Three motor leads, Ø14, Ø6 and Ø7, leave a robot's turret through a window in each cheek and need something to be tied to there. Measured from the window's lower rear corner, forward and up, they pass at 55 forward and at 20, 42 and 64 up. The window is 76 wide, and its rear edge is 52 high. The cheek is 22 mm iron. Its outer face is flat from 37 behind the corner to 48 in front of it, where the wall steps outward. The leads hardly move at this point, as both their ends turn with the turret. Two brackets go on each robot, so 1,200 a year.

Only cable ties pull on this bracket, so a flat plate is enough: 3 mm S235, laser-cut, tumbled to take the edge off and painted. One shape serves both cheeks, turned over.

The plate straddles the window's lower rear corner. One M8 screw sits behind the window and one below it, both in solid iron, so the plate can't turn. Between them a tab reaches 28 mm into the window and stops 20 mm short of the thickest lead, so its edge touches none of them.

Two 6 mm holes, 18 apart, take a tie that goes in through one, round the leads and back through the other. The rear hole lies half over the iron, which leaves a 3 mm gap, so the tie has to be a thin one. The outline stays clear of the step in the cheek.

The model, in CadQuery:

```python
"""Cable bracket. x points forward and y up; the window's lower rear corner is at (2, 770)."""

import cadquery as cq

M8_CLEAR = 9
COVER_THICK = 3
CLAMP_SCREWS = [(-16, 812), (24, 752)]
CLAMP_PLATE = [(-28, 826, 6), (-2, 826, 4), (-2, 796), (30, 796, 3), (30, 778), (38, 778, 3), (38, 738, 6), (8, 738, 6), (-28, 790, 10)]
CLAMP_HOLES = [(x, 786) for x in (2, 20)]

bracket = cq.Workplane("XY").polyline([p[:2] for p in CLAMP_PLATE]).close().extrude(COVER_THICK)
for x, y, radius in (p for p in CLAMP_PLATE if len(p) > 2):
    bracket = bracket.edges(cq.selectors.NearestToPointSelector((x, y, COVER_THICK / 2))).fillet(radius)

bracket = (
    bracket.faces(">Z")
    .workplane(origin=(0, 0, 0))
    .pushPoints(CLAMP_SCREWS)
    .hole(M8_CLEAR)
    .pushPoints(CLAMP_HOLES)
    .hole(6)
)

result = bracket
```
